- Catches a robot motor's axle when the supply fails: a pin drops beside the part and stops it.
- The axle is 30 mm across and turns at up to 2020 rpm.
- Two friction washers, 30 × 39 mm, grip the part from both sides and let it slip at 4.0 N m, so the blow is limited.
- Heights from the carrier's face: the lower washer's top is at 2.0 mm. The pin's tip is at 4.8 mm when drawn and 2.0 mm when dropped.
- The pin is hardened, 5 mm thick, and stands 33 mm from the axis.
- The axle must be caught within 60 deg.
- Runs dry and enclosed.
- 600 a year.

To be caught within 60 deg, the part needs six arms. It is flat, so I laser cut it from hardened spring steel strip; no heat treatment follows that could warp it.

At 2 mm thick it lies 0.8 mm under the drawn pin, and the dropped pin covers its full thickness. The hub is 42 mm across, 1.5 mm beyond the washers all round. The 30.5 mm bore turns freely on the axle.

At slip torque the pin pushes with 4.0 / 0.033 = 121 N. The arms taper from 10 mm at the root to 3 mm at the tip. That keeps the bending stress near 50 MPa over most of their length, so the whole arm springs when the pin strikes, not just its root. The blow itself is far harder, and is still to be tested. Root corners have a radius of 3 mm.

The arms reach 33.8 mm, just past the pin's centre.

The model, in FreeCAD:

```python
"""Large brake star. Z = 0 is its underside, 2.0 mm above the carrier's face; Z points to the drawn pin."""

import math
import FreeCAD as App
import Part
from FreeCAD import Vector

STAR_T = 2
STAR_ARMS = 6
STAR_HUB, STAR_ROOT, STAR_TIP, STAR_OVER = 6, 10, 3, 0.8  # the arms taper, so that their whole length springs when the pin strikes
SOLENOID_AT = 118

axle_d = 30  # axle
brake_r = 33

Z = Vector(0, 0, 1)


def spaced(count, start=0.0):
    return [360 * (k + start) / count for k in range(count)]


def upright_edges(shape):
    return [e for e in shape.Edges if e.BoundBox.ZLength > STAR_T / 2]


def axis_distance(edge):
    return math.hypot(edge.CenterOfMass.x, edge.CenterOfMass.y)


hub_r, tip_r = axle_d / 2 + STAR_HUB, brake_r + STAR_OVER
root_x = math.sqrt(hub_r ** 2 - (STAR_ROOT / 2) ** 2) - 0.5
first_arm = SOLENOID_AT + 180 / STAR_ARMS

outline = Part.makePolygon([
    Vector(root_x, -STAR_ROOT / 2, 0),
    Vector(tip_r, -STAR_TIP / 2, 0),
    Vector(tip_r, STAR_TIP / 2, 0),
    Vector(root_x, STAR_ROOT / 2, 0),
    Vector(root_x, -STAR_ROOT / 2, 0),
])
arm = Part.Face(outline).extrude(Vector(0, 0, STAR_T))
arms = [arm.rotated(Vector(), Z, first_arm + angle) for angle in spaced(STAR_ARMS)]

# the hub's seam lies inside the first arm
hub = Part.makeCylinder(hub_r, STAR_T).rotated(Vector(), Z, first_arm)
star = hub.multiFuse(arms).removeSplitter()

star = star.makeFillet(1, [e for e in upright_edges(star) if axis_distance(e) > tip_r])
star = star.makeFillet(3, [e for e in upright_edges(star) if axis_distance(e) < hub_r + 0.1])

result = star.cut(Part.makeCylinder(axle_d / 2 + 0.25, STAR_T + 2, Vector(0, 0, -1)))
Part.show(result)
```
